Between a grinder's column and its motor, this part gives two set-and-clamp joints: tilt of 40 degrees each way at the column, and swivel under the motor. The datum is the tilt axis where it meets the column's 100 mm joint face, which has a 39.96 mm spigot 5 mm high, an M12 stud and a 6 mm stop pin 35 mm above the axis, standing 5 mm proud; the vertical swivel axis is 179 mm out, and there the motor's plate, with an equal spigot, rests 9 mm below the datum and is clamped by an M12 lever from below. A second 6 mm pin, 35 mm from the swivel axis on the column's side, stands 5 mm up into a groove in the plate and stops the swivel. The arm also carries a scale band, 100 mm across, 12 mm wide and 0.76 mm thick, glued round its tilt flange, and two curved pointers, 22 x 10 mm, on the rim under the plate, each held by two 2 mm drive rivets. Motor, plate, wheel and hood weigh about 13 kg, the wheel pushes with 60 N square to the arm, up to 150 mm above the datum, a conduit sweeps round the swivel axis at 77 mm radius as low as 15 mm below the datum, and 300 are needed a year.

Little may move under the wheel's push, so stiffness matters more than strength. The push is sideways, so the beam is solid and wide: halfway along it is about 85 mm wide and up to 26 mm deep. Taken as 85 x 22.5 mm, it bends by 60 x 179³ / (3 x 110,000 x 1,150,000) = 0.001 mm. Its twist counts for far more, as the push is up to 178 mm above the beam's middle. With 44,000 MPa in shear and a twist constant of 269,000 mm⁴, it turns by 60 x 178 x 179 / (44,000 x 269,000) = 0.000162 rad, which is 0.029 mm at the wheel; this is to be tested.

Its top lies about 17 mm below the tilt axis where the conduit crosses, 2 mm under the hose. A sand casting can stand 1 mm high, so a top at 15.5 mm, with only 0.5 mm to spare, could rub the hose. The lower top costs 0.005 mm more twist at the wheel.

Both joints have 40 mm sockets, 5.5 mm deep, so the spigots don't touch bottom. In the tilt face a curved groove, 6.35 mm wide, lets the column's pin travel 40 degrees each way. The tilt nut sits 28 mm behind the face, in a pocket open above for a spanner. The swivel pad is 28 mm thick and holds the motor's own stop pin.

Sand-cast iron gives this blended shape from one pattern; the joints are machined.

The model, in build123d:

```python
"""Motor arm. The tilt axis meets its joint face at the origin; it reaches along -y."""

from math import cos, degrees, radians, sin, tan
from build123d import *

X, Y, Z = Vector(1, 0, 0), Vector(0, 1, 0), Vector(0, 0, 1)
ORIGIN = (0, 0, 0)
CUT = Mode.SUBTRACT
DRAFT, STOCK, CAST_FILLET = 1.5, 3, 4  # of the castings; stock is what is machined off
LEAD_IN = 0.8
EDGE_BREAK = 0.5
CROWN, SKIM = 1.2, 1.5  # the rise that gives draft to a face across the parting, and the depth of a washer's seat
CLEARANCE = {2.5: 2.9, 3: 3.4, 4: 4.5, 5: 5.5, 6: 6.6, 8: 9, 10: 11, 12: 13}
RIVET_HOLE = (2, 6)
DOWEL_HOLE = (5.985, 12)
RING_D = 100
SPIGOT_D = 40
SPIGOT_H = 5
SCALE_T = 0.76
TILT_Z, TILT_FACE, TILT_FLANGE, TILT_SEAT, TILT_SCALE_W = 265, 68, 27.5, 28, 12
TILT_RANGE, TILT_PIN_R, TILT_GROOVE = 40, 35, (6.35, 6)
ARM_REACH, ARM_TOP, ARM_SOLE, SWIVEL_Z = 247, (247.5, 248.5), 228, 256  # the top passes 2 under the sweeping conduit
ARM_ROWS = [(10, 49.4, 39, -31, -49.4, 25), (28, 49, 39, -31, -48.8, 22), (90, 45.5, 41, -34, -43, 12), (134, 46, 44.5, -36, -39.5, 6), (167, 48.4, 48.2, -37, -38.2, 3.5)]
ARM_COVE, ARM_LAND = 11, 3  # the round behind the flange, and the machined land beside the scale
POINTER_SIZE = (22, 10)
POINTER_RIVETS = 15
ARM_POINTERS = (180, -88)
NUT_SEAT = {10: 21, 12: 26}


def mid(span):
    return (span[0] + span[1]) / 2


def length(span):
    return span[1] - span[0]


def about(size, centre=0):
    return centre - size / 2, centre + size / 2


def grown(span, by):
    return span[0] - by, span[1] + by


def polar(radius, angle):
    return radius * cos(radians(angle)), radius * sin(radians(angle))


def aim(at, way, across=None):
    """A place whose z points along way, and whose x along across."""
    return Plane(Vector(at), x_dir=across, z_dir=way).location


def boss(d, places, way, height, mode=Mode.ADD):
    with Locations(*[aim(at, way) for at in places]):
        Cylinder(d / 2, height, align=(Align.CENTER, Align.CENTER, Align.MIN), mode=mode)


def drill(d, places, way, depth):
    boss(d, places, way, depth, CUT)


def lead_in(d, at, way, width=LEAD_IN):
    """The chamfer at a bore's mouth."""
    cone(d + 2 * width, [at], way, 2 * width, 45, CUT)


def outline(points, plane=Plane.XY):
    """A face through the corners; a third number rounds that corner."""
    with BuildSketch(plane) as sketch:
        with BuildLine():
            Polyline(*[point[:2] for point in points], close=True)
        make_face()
        for u, v, radius in (point for point in points if any(point[2:])):
            fillet(sketch.vertices().sort_by_distance((u, v, 0))[0], radius)
    return sketch.sketch


def prism(points, way, span, mode=Mode.ADD):
    """A section run along an axis: (y, z) along X, (x, z) along Y, (x, y) along Z."""
    plane = Plane.YZ.offset(span[0]) if way == X else Plane.XZ.offset(-span[0]) if way == Y else Plane.XY.offset(span[0])
    extrude(outline(points, plane), length(span), dir=way, mode=mode)


def turned(points, way=Z, at=ORIGIN, mode=Mode.ADD):
    """A profile of (radius, height), revolved about way."""
    across = Plane(ORIGIN, z_dir=way).x_dir
    revolve(outline(points, Plane(Vector(at), x_dir=across, z_dir=across.cross(way))), Axis(at, way), mode=mode)


def cone(d, places, way, height, draft=DRAFT, mode=Mode.ADD):
    """A cast boss that narrows along way."""
    with Locations(*[aim(at, way) for at in places]):
        Cone(d / 2, d / 2 - height * tan(radians(draft)), height, align=(Align.CENTER, Align.CENTER, Align.MIN), mode=mode)


def level_edges(builder, height, axis=Axis.Z):
    """The edges that lie flat at that height."""
    return builder.edges().filter_by(Plane(ORIGIN, z_dir=axis.direction)).filter_by_position(axis, height - 0.01, height + 0.01)


def cast_disc(d, span, way, pull, at=ORIGIN, edge=0):
    """A round that stands across the parting, from which both its faces fall away; edge rounds the rim of the second."""
    inner = grown(span, -d * tan(radians(DRAFT)))
    with BuildPart() as disc:
        boss(d, [(0, 0, span[0])], Z, length(span))
        prism([(0, span[0]), (d, inner[0]), (d, inner[1]), (0, span[1]), (-d, inner[1]), (-d, inner[0])], Y, about(2 * d), Mode.INTERSECT)
        if edge:
            fillet(disc.edges().filter_by(GeomType.ELLIPSE).filter_by_position(Axis.Z, mid(span), span[1]), edge)
    return aim(at, way, pull) * disc.part


def arc_slot(radius, width, angles, plane, depth):
    """A round-ended groove between two angles."""
    with BuildSketch(plane) as sketch:
        with BuildLine(mode=Mode.PRIVATE):
            path = CenterArc((0, 0), radius, angles[0], length(angles))
        SlotArc(path, width)
    extrude(sketch.sketch, depth, dir=plane.z_dir, mode=CUT)


def band_seat(d):
    return d / 2 - SCALE_T - 0.03


def rivet_places(d, angle=0, z=0):
    """The two rivets of a pointer that lies on a round of diameter d, at that angle."""
    ways = [Vector(*polar(1, angle + side * degrees(POINTER_RIVETS / d))) for side in (-1, 1)]
    return [(way * (d / 2 + SCALE_T) + Z * z, way) for way in ways]


def rivet_holes(d, angle=0, z=0, hole=RIVET_HOLE[0], centre=ORIGIN):
    for at, way in rivet_places(d, angle, z):
        drill(hole, [at + way + centre], -way, 1 + SCALE_T + RIVET_HOLE[1])


ARM_POINTER_Z = SWIVEL_Z - 1 - POINTER_SIZE[1] / 2
ARM_PAD, ARM_BAND = Vector(0, TILT_FACE - ARM_REACH, 0), TILT_SCALE_W + 0.5
TILT_NUT_ROOM = [(side * 21, -TILT_SEAT - out, 6.5) for side, out in ((-1, 0), (-1, 20), (1, 20), (1, 0))]


def arm_section(out, half, low_half, low, keel, edge):
    with BuildSketch(Plane.XZ.offset(out)) as section:
        with BuildLine():
            ThreePointArc((-half, 0), (0, half), (half, 0))
            ThreePointArc((low_half, low), (0, keel), (-low_half, low))
            for side in (-1, 1):
                TangentArc((side * half, 0), (side * low_half, low), tangent=(0, -1))
        make_face()
        fillet(section.vertices().group_by(Axis.Y)[0], edge)
    return section.sketch


def arm_casting():
    """The round of its flange flows into its round end; it parts on its middle plane, x = 0."""
    r, sole, seat, (low, high) = RING_D / 2, ARM_SOLE - TILT_Z, SWIVEL_Z - TILT_Z, (z - TILT_Z for z in ARM_TOP)
    with BuildPart() as crook:
        extrude(outline([(-TILT_FLANGE, RING_D), (-TILT_FLANGE, low, ARM_COVE), (ARM_PAD.Y, high), (ARM_PAD.Y, RING_D)], Plane.YZ), r + STOCK, both=True, taper=-DRAFT)
        turned([(0, low - 2), (r + 12, low - 2), (r, high, STOCK), (r - 0.5, seat), (0, seat)], at=ARM_PAD, mode=CUT)
    with BuildPart() as arm:
        loft([arm_section(*row) for row in ARM_ROWS])
        add(crook.part, mode=CUT)
        add(cast_disc(RING_D, (-seat - STOCK - CROWN, SKIM - sole), -Z, X, ARM_PAD, 3))
        add(cast_disc(RING_D + 2 * SKIM, (-STOCK - CROWN, ARM_BAND + ARM_LAND), -Y, X, edge=CAST_FILLET))
        add(cast_disc(NUT_SEAT[12] + 2, (0, TILT_SEAT + 2), -Y, X))
    return arm.part


sole, seat, land = ARM_PAD + Z * (ARM_SOLE - TILT_Z), ARM_PAD + Z * (SWIVEL_Z - TILT_Z), ARM_BAND + ARM_LAND + 1
with BuildPart() as arm:
    add(arm_casting())
    turned([(0, 0), (band_seat(RING_D), 0), (band_seat(RING_D), ARM_BAND), (RING_D / 2, ARM_BAND), (RING_D / 2, land), (RING_D, land), (RING_D, -2 * STOCK), (0, -2 * STOCK)], -Y, mode=CUT)
    drill(RING_D + 2, [seat], Z, 2 * STOCK)
    chamfer(level_edges(arm, seat.Z), EDGE_BREAK)
    for at, way, through in ((ORIGIN, -Y, TILT_SEAT + STOCK), (seat, -Z, SWIVEL_Z - ARM_SOLE)):
        drill(SPIGOT_D, [at], way, SPIGOT_H + 0.5)
        lead_in(SPIGOT_D, at, way)
        drill(CLEARANCE[12], [at], way, through)
    prism(TILT_NUT_ROOM, Z, (-NUT_SEAT[12] / 2, RING_D), CUT)
    drill(NUT_SEAT[12], [sole], -Z, STOCK)
    for angle in ARM_POINTERS:
        rivet_holes(RING_D, angle, ARM_POINTER_Z - TILT_Z, centre=ARM_PAD)
    # the groove of the tilt's stop pin, and the seat of the swivel's
    arc_slot(TILT_PIN_R, TILT_GROOVE[0], about(2 * TILT_RANGE, 90), Plane.XZ, TILT_GROOVE[1])
    drill(DOWEL_HOLE[0], [seat + Y * TILT_PIN_R], -Z, DOWEL_HOLE[1])

result = arm.part
```
